About two thirds of the way out along each front arm of a spraying drone hangs an atomiser of roughly a quarter of a kilo, and this part sits between the arm and the atomiser's open-topped cup, clamped by a strap over the arm. From the arm's axis, the tube is 35 mm across with a 1 mm wall and a 12 mm hole in its underside for the motor's cable; the cup's rim lies 22 mm below, a round-ended outline 38 mm wide that runs from 19 mm one way to 53 mm the other along the arm, and M4 bolts pass 25 mm to each side of the hole. It must not slip or turn when the arm is folded and handled, and spray should stay out of the cup; 2,000 a year.

The part is a lid and a saddle in one, moulded in glass-filled nylon, which stands the spray and won't mark the tube.

A plate 2.5 mm thick follows the cup's rim and closes it. On it stands a block, 21 mm along the arm, bored 35.12 mm for the tube. It is cored out to walls of about 2.5 mm, since a solid block would sink and warp as it cooled.

Friction alone could let the atomiser creep round the tube, so a short spigot, 11.6 mm across, enters the tube's hole. It fixes the place along and round the arm, and its 9 mm bore keeps the cable off the hole's metal edge.

The bolts run in 10 mm posts. These end 0.6 mm short of the tube's axis, so the bolts go on squeezing the tube and never bottom on the strap.

The model, in FreeCAD:

```python
"""Nozzle saddle."""

import math

import FreeCAD as App
import Part
from FreeCAD import Vector

CLEAR = {2.5: 2.9, 3: 3.4, 4: 4.5, 5: 5.5}
TUBE_D = 35
POD_H = 22
CUP_R = 19
VALVE_X = 36
CUP_EAR = 25
UP = Vector(0, 0, 1)


def tand(angle):
    return math.tan(math.radians(angle))


def oblong(length, width, radius, z=0, inset=0):
    x, y = length / 2 - radius, width / 2 - radius
    r = radius - inset
    return Part.Wire([
        Part.makeLine(Vector(-x, -y - r, z), Vector(x, -y - r, z)),
        Part.makeCircle(r, Vector(x, -y, z), UP, 270, 360),
        Part.makeLine(Vector(x + r, -y, z), Vector(x + r, y, z)),
        Part.makeCircle(r, Vector(x, y, z), UP, 0, 90),
        Part.makeLine(Vector(x, y + r, z), Vector(-x, y + r, z)),
        Part.makeCircle(r, Vector(-x, y, z), UP, 90, 180),
        Part.makeLine(Vector(-x - r, y, z), Vector(-x - r, -y, z)),
        Part.makeCircle(r, Vector(-x, -y, z), UP, 180, 270),
    ])


def drafted(plan, sizes, start, end, draft):
    """Solid on a plan from one height to another, narrowing by its draft."""
    inset = abs(end - start) * tand(draft)
    return Part.makeLoft([plan(*sizes, z=start), plan(*sizes, z=end, inset=inset)], True, True)


def posts(spots, diameter, start, end, draft):
    """Round bosses from one height to another, narrowing by their draft."""
    tip = diameter / 2 - abs(end - start) * tand(draft)
    return [
        Part.makeCone(diameter / 2, tip, abs(end - start), Vector(x, y, start), Vector(0, 0, end - start))
        for x, y in spots
    ]


CENTRE = [(0, 0)]
CUP_SCREWS = [(0, -CUP_EAR), (0, CUP_EAR)]


def cup_plan(z=0, inset=0):
    r = CUP_R - inset
    x = VALVE_X - 2
    return Part.Wire([
        Part.makeLine(Vector(0, -r, z), Vector(x, -r, z)),
        Part.makeCircle(r, Vector(x, 0, z), UP, -90, 90),
        Part.makeLine(Vector(x, r, z), Vector(0, r, z)),
        Part.makeCircle(r, Vector(0, 0, z), UP, 90, 270),
    ])


CLAMP_GAP = 0.6

part = drafted(cup_plan, (), -POD_H, 2.5 - POD_H, 2)
part = part.multiFuse([
    drafted(oblong, (22, 2 * CUP_EAR + 12, 6), -POD_H, 2.5 - POD_H, 2),
    drafted(oblong, (21, 2 * CUP_EAR - 5, 3), -POD_H, -CLAMP_GAP, 1),
]).removeSplitter()
part = part.cut(drafted(oblong, (16, 2 * CUP_EAR - 10, 1.5), 0, 2.5 - POD_H, 1)).removeSplitter()
part = part.multiFuse(posts(CUP_SCREWS, 10, -POD_H, -CLAMP_GAP, 1)).removeSplitter()
part = part.cut(Part.makeCylinder((TUBE_D + 0.12) / 2, 60, Vector(-30, 0, 0), Vector(1, 0, 0)))
# enters the tube, and lines the cable's hole
part = part.multiFuse(posts(CENTRE, 11.8, -POD_H, 1.5 - TUBE_D / 2, 1)).removeSplitter()
for hole in posts(CUP_SCREWS, CLEAR[4] + 0.5, 0, -POD_H, 0.7) + posts(CENTRE, 9.8, 0, -POD_H, 1):
    part = part.cut(hole)

result = part.removeSplitter()
Part.show(result)
```
